- Blind end wall of a cabin that houses a laser source, its cooling and the controls.
- It fills an opening 1,360 mm wide and 1,266 mm high, framed by 50 mm square steel tube on all four sides. Its outside should be level with the frame's.
- It must stop metal powder and scattered laser light.
- Nothing hangs on it. It should not drum when the cabin's fan runs, or dent when someone leans on it.
- It never has to come off.
- 12 a year.

Sheet steel stops both dust and light, so the question is only how to keep 1.7 m² of it stiff. A flat sheet would need thickness; folded edges stiffen the rim with less weight, but do nothing for the middle. Even with its edges held fast, a plain 1.52 mm sheet of this size swings at about 8 Hz, so its overtones lie within the fan's hum and it would drum. A push of 300 N would bend it in by 5 mm or more.

So two upright top-hat ribs, 40 mm deep and folded from the same sheet, stand inside about 450 mm apart. With them the same push bends the sheet in by about 3 mm between the ribs and by less than 1 mm on one. The stress is roughly 100 N/mm², and DC01 yields at 140 or more, so no dent stays. The ribs also lift the lowest frequency to about 35 Hz. Ribs 25 mm deep would leave it near 28 Hz, too close to the 23 turns a second of a usual four-pole fan. They are glued on with epoxy once the panel is welded in, so that the heat can't reach the glue, and they stay within the depth of the frame.

The overtones still lie within the hum, so self-adhesive bitumen damping sheet, 3 mm thick, covers the three fields beside and between the ribs. It raises the loss factor from about 0.01 to about 0.1, so at resonance the panel swings a tenth as far. That is what keeps it from drumming.

The panel is a shallow pan of 1.52 mm DC01, 1,357 x 1,263 mm outside, with a 25 mm flange on each side. It weighs about 22 kg, its ribs 5 kg and the damping sheet 7 kg. The flanges point into the cabin and lie along the inner faces of the tubes. That puts the outer face level with the frame and gives a flat overlap for welding.

A welded frame and a folded pan can each be a millimetre out, so a panel exactly as large as the opening couldn't be counted on to go in. This one is 3 mm smaller each way, which leaves 1.5 mm on each side. That gap would let dust and light through, so the seam is closed all round: stitches of weld, and opaque sealant between them.

DC01 is a soft sheet for bending, and the inside radius equals the sheet's thickness. The flanges stop 4 mm short of each corner, so that they fold without meeting. The small hole this leaves at each corner must be closed with weld.

Panel and ribs are laser cut and folded on a brake. Twelve a year would not pay for a press tool, and a wall that is never removed needs no screw holes.

The part in CadQuery (millimetres):

```python
"""Left panel."""

import cadquery as cq

THIN_SHEET = 1.52
CABIN_W = 1460
CABIN_H = 1366
TUBE = 50
BAY_W = CABIN_W - 2 * TUBE
BAY_H = CABIN_H - 2 * TUBE
PANEL_LIP = 25
PANEL_GAP = 1.5  # on each side, so that it enters a welded frame; closed with weld and sealant
RIB_W, RIB_H, RIB_FOOT, RIB_L = 60, 40, 20, 1250  # glued in once the panel is welded; damping sheet, not drawn, covers the fields beside them


def channel(plane, span, height, length, thickness=THIN_SHEET):
    """A sheet with two flanges folded up, centred along its length."""
    x, t = span / 2, thickness
    return (
        cq.Workplane(plane)
        .moveTo(0, 0)
        .lineTo(x - 2 * t, 0)
        .tangentArcPoint((x, 2 * t), relative=False)
        .lineTo(x, height)
        .lineTo(x - t, height)
        .lineTo(x - t, 2 * t)
        .tangentArcPoint((x - 2 * t, t), relative=False)
        .lineTo(0, t)
        .mirrorY()
        .extrude(length / 2, both=True)
    )


def pan(length, width, height, thickness=THIN_SHEET):
    """A sheet with four flanges folded up, open at its corners."""
    corner = 2 * thickness + 1
    sides = channel("YZ", width, height, length - 2 * corner, thickness)
    ends = channel("XZ", length, height, width - 2 * corner, thickness)
    return sides.union(ends)


def top_hat(width, height, foot, length, thickness=THIN_SHEET):
    """A folded rib on two feet. Glue fills the roots of its lower bends, so they are square underneath."""
    x, t = width / 2, thickness
    return (
        cq.Workplane("XZ")
        .moveTo(0, height)
        .lineTo(x - 2 * t, height)
        .tangentArcPoint((x, height - 2 * t), relative=False)
        .lineTo(x, 2 * t)
        .tangentArcPoint((x + t, t), relative=False)
        .lineTo(x + foot, t)
        .lineTo(x + foot, 0)
        .lineTo(x - t, 0)
        .lineTo(x - t, height - 2 * t)
        .tangentArcPoint((x - 2 * t, height - t), relative=False)
        .lineTo(0, height - t)
        .mirrorY()
        .extrude(length / 2, both=True)
    )


length = BAY_W - 2 * PANEL_GAP
width = BAY_H - 2 * PANEL_GAP

panel = pan(length, width, PANEL_LIP)
rib = top_hat(RIB_W, RIB_H, RIB_FOOT, RIB_L)
for x in (-length / 6, length / 6):  # three equal fields
    panel = panel.union(rib.translate((x, 0, THIN_SHEET)))

result = panel
```
